- Recesses an emergency stop button into the rounded corner of a robot's steel shell.
- Shell: 2.5 mm sheet with an outside corner radius of 115 mm. The button's axis is square to the surface, 4.5° round the corner from the flat end. The shell's opening is cut to suit the cup.
- Button: fits a 22.4 mm panel hole. Its collar is 29.5 mm across; its head is 40 mm across, and its top is 36 mm above the seat. It is twisted by hand to release.
- The head may stand out 12 mm at most, to stay behind the bumper's line.
- The background must be yellow.
- A palm strikes the head with 250 N.
- 600 a year, dry indoor use.

The cup has to be deep, yellow and shaped to a curved shell. Injection-moulded ABS gives all three in one piece, with the colour right through.

The seat lies 27 mm below the surface, so the 36 mm head stands out 9 mm. The cup is oval, 57 × 44 mm inside. That leaves 2 mm above and below the head, but 8.5 mm at each side for the fingers that twist it free.

A lip 1.5 mm thick reaches 2 mm beyond the cup and follows the shell, flat on one side and round on the other. A blow presses it onto the steel: 250 N sheared over some 177 × 1.5 mm is 1 MPa, so the glue only has to keep the cup in. The floor is 3 mm thick. From collar to wall it spans 7 mm, and 250 N × 7 mm round the 93 mm of the collar bends it to about 13 MPa, a third of what ABS bears.

The walls are 2 mm with 1° of draft. The mould parts along the lip.

The model, in build123d:

```python
"""Stop cup."""

import math
from functools import cache
from build123d import *

SHELL_W = 588
SHELL_L = 788
SHELL_R = 115
SIDE_X, END_Y = SHELL_W / 2, SHELL_L / 2
CORNER_X, CORNER_Y = SIDE_X - SHELL_R, END_Y - SHELL_R
SHELL_TOP = 204
STOP_X, STOP_Z, CUP_W, CUP_H, CUP_WALL, CUP_FLOOR, CUP_LIP, CUP_DEPTH = 188, 132, 61, 48, 2, 3, 2, 27
STOP_ANGLE = math.degrees(math.asin((STOP_X - CORNER_X) / SHELL_R))
HANGING = (Align.CENTER, Align.CENTER, Align.MAX)


def four(x, y):
    return [(x, y), (-x, y), (-x, -y), (x, -y)]


def outline(corners, plane=Plane.XY):
    """A face through corners (u, v), or (u, v, radius) where the corner is round."""
    runs = []
    for before, corner, after in zip([corners[-1], *corners], corners, [*corners[1:], corners[0]]):
        p, radius = Vector(*corner[:2]), corner[2] if len(corner) > 2 else 0
        a, b = (Vector(*before[:2]) - p).normalized(), (Vector(*after[:2]) - p).normalized()
        half = math.radians(a.get_angle(b)) / 2
        reach = radius / math.tan(half)
        runs.append([p + a * reach, p + (a + b).normalized() * (radius / math.sin(half) - radius), p + b * reach] if radius else [p])
    edges = []
    for run, following in zip(runs, [*runs[1:], runs[0]]):
        edges += [Edge.make_three_point_arc(*run)] if len(run) == 3 else []
        edges += [Edge.make_line(run[-1], following[0])] if (run[-1] - following[0]).length > 1e-6 else []
    face = Face(Wire(edges))
    return plane * (face if face.normal_at().Z > 0 else -face)


def plan(grow, ease=0):
    """The robot's outline from above, so much outside the white shell, its corners so much tighter."""
    return [(x, y, SHELL_R + grow - ease) for x, y in four(SIDE_X + grow, END_Y + grow)]


def drill(points, d, plane=Plane.XY, depth=None):
    """Plain holes into the plane, from its z side; through all if no depth is given."""
    with Locations(*[plane * Pos(*p) for p in points]):
        Cylinder(d / 2, depth or 1000, align=HANGING if depth else Align.CENTER, mode=Mode.SUBTRACT)


def level(z, up=True):
    """A level face with the piece's x and y; one that looks down has y reversed."""
    return Plane((0, 0, z), (1, 0, 0), (0, 0, 1 if up else -1))


STOP_PLACE = Pos(CORNER_X, -CORNER_Y, STOP_Z) * Rot(0, 0, STOP_ANGLE) * Pos(0, -SHELL_R, 0) * Rot(90, 0, 0)
PANEL_HOLE = 22.4  # for a 22 mm button, IEC 60947-5-1


def cup_form(wall):
    """The cup's outside or, a wall further in, its hollow."""
    with BuildPart(mode=Mode.PRIVATE) as form:
        with BuildSketch(level(2)):
            SlotOverall(CUP_W - 2 * wall, CUP_H - 2 * wall)
        extrude(amount=-2 - CUP_DEPTH - (0 if wall else CUP_FLOOR), taper=1)
        fillet(form.edges().group_by(Axis.Z)[0], 3 - wall)
    return form.part


@cache
def make_stop_cup():
    """z points out of the shell; the lip follows the shell's corner."""
    to_robot = STOP_PLACE.inverse()
    with BuildPart() as cup:
        with BuildSketch(level(-CUP_DEPTH)):
            SlotOverall(CUP_W + 2 * CUP_LIP, CUP_H + 2 * CUP_LIP)
        extrude(amount=CUP_DEPTH + 5)
        add(to_robot * Solid.extrude(outline(plan(1.5)), (0, 0, SHELL_TOP)), mode=Mode.INTERSECT)
        add(to_robot * Solid.extrude(outline(plan(0)), (0, 0, SHELL_TOP)), mode=Mode.SUBTRACT)
        add(cup_form(0))
        add(to_robot * Solid.extrude(outline(plan(1.5)), (0, 0, SHELL_TOP)), mode=Mode.INTERSECT)
        add(cup_form(CUP_WALL), mode=Mode.SUBTRACT)
        drill([(0, 0)], PANEL_HOLE)
    return cup.part


result = make_stop_cup()
```
